- Turns the pocket wheel of a ball feeder, at up to 33 rpm.
- Pinion: nylon, 19 teeth, module 1.5, 20°, centres 57 mm apart, ratio 3:1. Its teeth lie from 28.8 to 36.8 mm, counted along the shaft from the feeder's mid-plane.
- Shaft: 7.96 mm with two flats, each 3 mm from the axis, from 28.8 outward. A clip groove starts at 40.4.
- A bearing boss ends at 28.5 and a steel wall stands at 44. Nothing else comes within 50 mm of the axis, apart from the pinion and its shaft.
- Jam torque: 1.05 N m, often repeated.
- No lubricant, since balls run close by.
- 3,000 a year.

The ratio gives 57 teeth. In a jam they carry 1.05 / 0.04275 = 25 N, about 5 MPa at the root over an 8 mm face, which a plastic gear stands easily. Acetal runs dry against the nylon pinion, and at 3,000 a year a mould costs less than cutting the teeth.

The bore is the harder place. On two flats 5.2 mm wide the edge pressure is 6 × 1,050 / (5.2² × 11.5) = 20 MPa, so the hub is 11.5 mm long, longer than the face, and fills the room up to the clip.

A solid disc 8 mm thick would sink and warp as it cools. Rim, web and hub are therefore all about 2.5 mm thick, with six thin ribs on each side of the web. The teeth are 0.15 mm thinner than nominal, for backlash.

The model, in build123d:

```python
"""Feed gear; z = 0 is its inner face, 28.8 mm from the feeder's mid-plane, and z runs outward along the shaft."""

import math
from build123d import *

WALL = 2.5  # mouldings
GEAR_TEETH = 57
SPUR_MODULE = 1.5
GEAR_FACE = 8
FLAT_8 = 3
GEAR_HUB = 11.5


def sin(angle):
    return math.sin(math.radians(angle))


def cos(angle):
    return math.cos(math.radians(angle))


def tan(angle):
    return math.tan(math.radians(angle))


def polar(radius, angle, z=0):
    return Vector(radius * cos(angle), radius * sin(angle), z)


def pin(d, start, end, draft=0.0):
    """A round solid along z, d across at start, that narrows toward end by its draft."""
    plane, length = Plane((0, 0, start), x_dir=(1, 0, 0), z_dir=(0, 0, math.copysign(1, end - start))), abs(end - start)
    return Solid.make_cone(d / 2, d / 2 - length * tan(draft), length, plane) if draft else Solid.make_cylinder(d / 2, length, plane)


def block(x, y, z, draft=0.0):
    """A block between pairs of sizes, that narrows from the first z to the second by its draft."""
    less = abs(z[1] - z[0]) * tan(draft)
    rims = [Wire.make_polygon([(min(x) + k, min(y) + k, h), (max(x) - k, min(y) + k, h), (max(x) - k, max(y) - k, h), (min(x) + k, max(y) - k, h)]) for k, h in zip((0, less), z)]
    return Solid.make_loft(rims, ruled=True)


def prism(face, start, end, draft=0.0):
    """A face of the XY plane, drawn from one height to another with draft."""
    solid = Solid.extrude(Pos(0, 0, start) * face, (0, 0, end - start))
    if draft:
        sides = solid.faces().filter_by(lambda f: abs(f.normal_at().Z) < 0.01)
        solid = solid.draft(sides, Plane((0, 0, start), z_dir=(0, 0, math.copysign(1, end - start))), draft)
    return solid


def d_bore(d, height, start, end, draft=0.0, double=False):
    """A round bore with a flat on +x, or on both sides, that widens toward end by its draft."""
    return pin(d, start, end, -draft) & block((-height if double else -d, height), (-d, d), (start, end), -draft)


def cut(*solids):
    add(solids, mode=Mode.SUBTRACT)


def tooth_ring(teeth, module, backlash, helix=0):
    """The cross-section of an involute gear of 20 degrees, with a tooth on +x."""
    pitch = teeth * module / cos(helix) / 2
    pressure = math.atan(tan(20) / cos(helix))
    base, tip, root = pitch * math.cos(pressure), pitch + module, pitch - 1.25 * module

    def half(radius):
        angle = math.acos(min(base / radius, 1))
        return math.degrees(math.pi / teeth / 2 - backlash / pitch / 2 + math.tan(pressure) - pressure - math.tan(angle) + angle)

    low = max(base, root)
    flank, edges = (low, (low + tip) / 2, tip), []
    for middle in (k * 360 / teeth for k in range(teeth)):
        for side in (-1, 1):
            edges.append(Edge.make_three_point_arc(*(polar(r, middle + side * half(r)) for r in flank)))
            if low > root:
                edges.append(Edge.make_line(polar(root, middle + side * half(low)), polar(low, middle + side * half(low))))
        edges.append(Edge.make_line(polar(tip, middle - half(tip)), polar(tip, middle + half(tip))))
        edges.append(Edge.make_line(polar(root, middle + half(low)), polar(root, middle + 360 / teeth - half(low))))
    return Face(Wire(edges))


teeth = GEAR_TEETH
bore = 8
height = FLAT_8
ribs = 6

rim, hub, web = SPUR_MODULE * (teeth / 2 - 1.25) - WALL, bore / 2 + WALL, (GEAR_FACE - WALL) / 2
with BuildPart() as gear:
    add(prism(tooth_ring(teeth, SPUR_MODULE, 0.15), 0, GEAR_FACE))
    for face, floor in ((0, web), (GEAR_FACE, GEAR_FACE - web)):
        spokes = [Rot(0, 0, k * 360 / ribs) * block((0, rim + 1), (-0.9, 0.9), (floor, face), 2) for k in range(ribs)]
        cut(pin(2 * rim, face, floor, 2) - [pin(2 * hub, floor, face, 2), *spokes])
    add(pin(2 * hub, GEAR_FACE - web, GEAR_HUB, 1))
    cut(d_bore(bore + 0.05, height + 0.05, 0, GEAR_HUB, double=True))

result = gear.part
```
